At the rear of a robot joint's motor, a closing part has to locate the rotor and carry the brake. The motor housing's rear face is the datum: 95 mm outside, 85.05 mm bore, four M2.5 threads on a 90 mm circle at 45°, with windings of 64 mm bore ending 3 mm inside it and the rotor's drum 7.5 mm inside. A 25 x 37 x 7 mm bearing takes 200 N of thrust both ways; its rear face lies in one plane with the mounting face of a 56 mm brake, 3 mm behind the datum. The brake (2.4 N m) needs three M2.5 screws on a 48 mm circle at 60°, 180° and 300°, a circuit board three more on a 65 mm circle at 0° and ±80°, and three motor wires of 2 mm must get out at 22°, 31 mm from the axis, through an insulating bush 6.5 mm outside and 5.5 mm inside. We need 200 a year.

Thrust both ways means that the bearing's outer ring must be shut in. The brake's front plate can do that from behind, if the bearing's seat opens toward it and ends flush with the brake's face. A shoulder with a 32 mm bore holds the ring from the front.

The bearing's seat and the locating spigot must run true to each other, so the piece is turned, from 6061-T6. The disc is 5 mm thick and stays 1 mm off the windings. The bearing is deeper than that, so a 42 mm boss reaches forward inside the winding and stops 1 mm short of the drum.

The spigot is 2 mm long. Four clearance holes hold the shield to the housing. Brake and board screw into threads right through the disc: 2.4 N m on three screws at 24 mm is 33 N each. Rearward thrust leaves through the brake's plate, and pulls on the same three with 67 N each. Tightened to 1 kN, each still clamps with 930 N, which at a friction of 0.15 holds 140 N sideways. The wires pass a 6.5 mm hole, whose bush keeps them off the metal; three of 2 mm need 4.3 mm of its 5.5 mm bore.

The part in FreeCAD (millimetres):

```python
"""Shoulder end shield. The rear bearing locates the rotor, and takes the wave generator's thrust, 200 N at most, both ways: its outer ring is shut in between
this shield's shoulder and the brake's counter plate. A wave spring at the motor's front bearing pushes the rotor rearward, and so holds this bearing against that plate; what play there is only widens the gap of the encoder behind the brake.
z = 0 is the joint's output face, and z points to the rear: the motor housing's rear face lies at z = 97.5, the brake's mounting face at 100.5.
Angles run anticlockwise from +x, seen from the rear."""

import math
import FreeCAD as App
import Part
from FreeCAD import Vector

CLEAR = {2.5: 2.9}
PLAY = 0.025  # a side, on the links' pilots and on bonded seats
TRUE = 0.004  # a side, on the pilots and sliding seats that centre gear, motor and encoders, h5 in H6
EDGE = 0.4  # the usual lead-in on a turned edge

SPIGOT = 2
BOARD_POSTS = (-80, 0, 80)
MOTOR_LEAD_ANGLE = 22

motor = (85, 5.5)  # outside, end winding
ball = (37, 7)  # motor bearings: outside, width
seal = 32  # on the shaft: outside
shield = 5  # thickness of the end shield
brake = (56, 24, 2.5)  # outside, screw circle radius, screw
post_r = 32.5  # circle of the board's spacers

brake_z = 100.5
shield_z = brake_z - shield
stack_end = shield_z - motor[1] - 1
can_r = motor[0] / 2 + 5
can_end = shield_z + SPIGOT
rear_ball_z = brake_z - ball[1]
lead_r = brake[0] / 2 + 3


def polar(r, angle):
    return r * math.cos(math.radians(angle)), r * math.sin(math.radians(angle))


def drill(r, angles, d):
    """Cylinders for through holes on a bolt circle."""
    return [Part.makeCylinder(d / 2, shield + 2, Vector(*polar(r, a), shield_z - 1)) for a in angles]


# A turned section, with every standing edge chamfered
start = stack_end + 2
boss_r = min(ball[0] / 2 + 2.5, brake[1] - 1.2)
pilot_r = motor[0] / 2 + PLAY - TRUE
seal_r = seal / 2
seat_r = ball[0] / 2 + TRUE

outside = [
    (boss_r - EDGE, start),
    (boss_r, start + EDGE),
    (boss_r, shield_z),
    (pilot_r - EDGE, shield_z),
    (pilot_r, shield_z + EDGE),
    (pilot_r, can_end),
    (can_r - EDGE, can_end),
    (can_r, can_end + EDGE),
    (can_r, brake_z - EDGE),
    (can_r - EDGE, brake_z),
]
inside = [
    (seal_r + EDGE, start),
    (seal_r, start + EDGE),
    (seal_r, rear_ball_z - EDGE),
    (seal_r + EDGE, rear_ball_z),
    (seat_r, rear_ball_z),
    (seat_r, brake_z - EDGE),
    (seat_r + EDGE, brake_z),
]
points = [Vector(r, 0, z) for r, z in outside + inside[::-1]]
section = Part.Face(Part.makePolygon(points + points[:1]))
body = section.revolve(Vector(0, 0, 0), Vector(0, 0, 1), 360)

rim_holes = drill(can_r - 2.5, (45, 135, 225, 315), CLEAR[2.5])
brake_holes = drill(brake[1], (60, 180, 300), brake[2])
board_holes = drill(post_r, BOARD_POSTS, 2.5)
lead_holes = drill(lead_r, (MOTOR_LEAD_ANGLE,), 6.5)

result = body.cut(rim_holes + brake_holes + board_holes + lead_holes)
Part.show(result)
```
